This is the lower layer of an ROV's top float, for 6,000 m. We want all the lift that the space allows. Datum: x aft from midships, y to starboard, z up from the deck it lies on.

A second layer is bonded on at z 122. Side plates stand at y ±455 and are screwed to this layer with M10, at z 106 and x −325, −150, 185 and 347, into bonded inserts 17.8 across and 30 long. Ahead, the canopy's block starts at x −595; astern, posts start at x 541.

Four thruster nozzles, 180 across, slide in along axes that pass through (±245, ±135, 210) and run down and outward on the diagonals, 45° from upright. Four 19.05 mm tie rods stand at (−181, ±420) and (284, ±420). A lifting plate, 150 wide across the vehicle and 19 thick, rises at x −90. Six a year.

At 6,000 m only syntactic foam keeps its volume, so the layer is routed from block rated for that depth, at 0.545 g/cm³, and painted. Six a year don't justify a mould.

It fills the space: 1,115 long, 910 wide and 122 thick. Less its openings that is about 105 litres, which lift 105 × 0.48 = 50 kg in sea water.

The ducts are 184 across, 2 mm clear of the nozzles all round. Through 122 mm of foam a 45° duct is 172 mm long, which a cutter reaches from both mouths. At the underside the ducts still leave about 19 mm of foam to the stern face.

The tie rods get 20 mm holes and the lifting plate a slot of 170 × 22. The insert holes are 18 across and 37 deep, which leaves room for adhesive behind the inserts. The bow corners are rounded to 40 mm.

CAD program (build123d, mm):

```python
"""Middle float."""

import math
from build123d import *

SIDES = (-1, 1)
CORNERS = [(sx, sy) for sx in SIDES for sy in SIDES]
HALF = 455
TOP = 1350
FLOAT_Z = 1140
LIFT_X = -90
LIFT_W = 150
EYES = [(x, y) for x in (-181, 284) for y in (-420, 420)]
SEAM_Z = 1262  # the top float is bonded from two layers, so that the cutter reaches through its ducts
FLOAT_BOW = -590
FLOAT_STERN = 525
DUCT_D, DUCT_MOUTH, DUCT_TILT, DUCT_AZIMUTH = 184, (245, 135), 45, 45
TOP_INSERTS_X, TOP_INSERTS_Z = (-325, -150, 185, 347), 1246
INSERT_D = 18
INSERT_HOLE = 37
DOWN = (Align.CENTER, Align.CENTER, Align.MAX)
Y = Vector(0, 1, 0)
Z = Vector(0, 0, 1)


def sin(degrees):
    return math.sin(math.radians(degrees))


def cos(degrees):
    return math.cos(math.radians(degrees))


def frame(origin, z=Z, x=None):
    return Location(Plane(origin=origin, z_dir=z, x_dir=x))


def outline(corners, plane=Plane.XY):
    """A flat shape from (x, y, corner radius)."""
    with BuildSketch(plane) as shape:
        with BuildLine():
            Polyline(*[c[:2] for c in corners], close=True)
        make_face()
        for x, y, radius in corners:
            if radius:
                fillet(shape.vertices().sort_by_distance((x, y, 0))[0], radius)
    return shape.sketch


def slab(x0, x1, y0, y1, radius, plane=Plane.XY):
    return outline([(x0, y0, radius), (x1, y0, radius), (x1, y1, radius), (x0, y1, radius)], plane)


def holes(places, d, depth):
    """Holes along each place's -z."""
    with Locations(*places):
        Cylinder(d / 2, depth, align=DOWN, mode=Mode.SUBTRACT)


def duct(sx, sy):
    """The middle of a duct's mouth, z pointing up and out of it, x square to its floor and down."""
    inward = Vector(-sx * cos(DUCT_AZIMUTH), -sy * sin(DUCT_AZIMUTH), 0)
    return frame((sx * DUCT_MOUTH[0], sy * DUCT_MOUTH[1], TOP), inward * sin(DUCT_TILT) + Z * cos(DUCT_TILT), inward * cos(DUCT_TILT) - Z * sin(DUCT_TILT))


def lift_slot():
    return slab(LIFT_X - 11, LIFT_X + 11, -LIFT_W / 2 - 10, LIFT_W / 2 + 10, 10)


def float_openings(z):
    """Ducts, lift slot and tie rod holes through a layer of the top float whose underside lies at z."""
    with Locations(*[Pos(0, 0, -z) * duct(*c) for c in CORNERS]):
        Cylinder(DUCT_D / 2, 900, mode=Mode.SUBTRACT)
    extrude(lift_slot(), TOP - z, dir=Z, mode=Mode.SUBTRACT)
    holes([Pos(*p, TOP - z) for p in EYES], 20, TOP - z)


with BuildPart() as layer:
    extrude(outline([(FLOAT_BOW, -HALF, 40), (FLOAT_STERN, -HALF, 0), (FLOAT_STERN, HALF, 0), (FLOAT_BOW, HALF, 40)]), SEAM_Z - FLOAT_Z, dir=Z)
    float_openings(FLOAT_Z)
    holes([frame((x, side * HALF, TOP_INSERTS_Z - FLOAT_Z), Y * side) for x in TOP_INSERTS_X for side in SIDES], INSERT_D, INSERT_HOLE)

result = layer.part
```
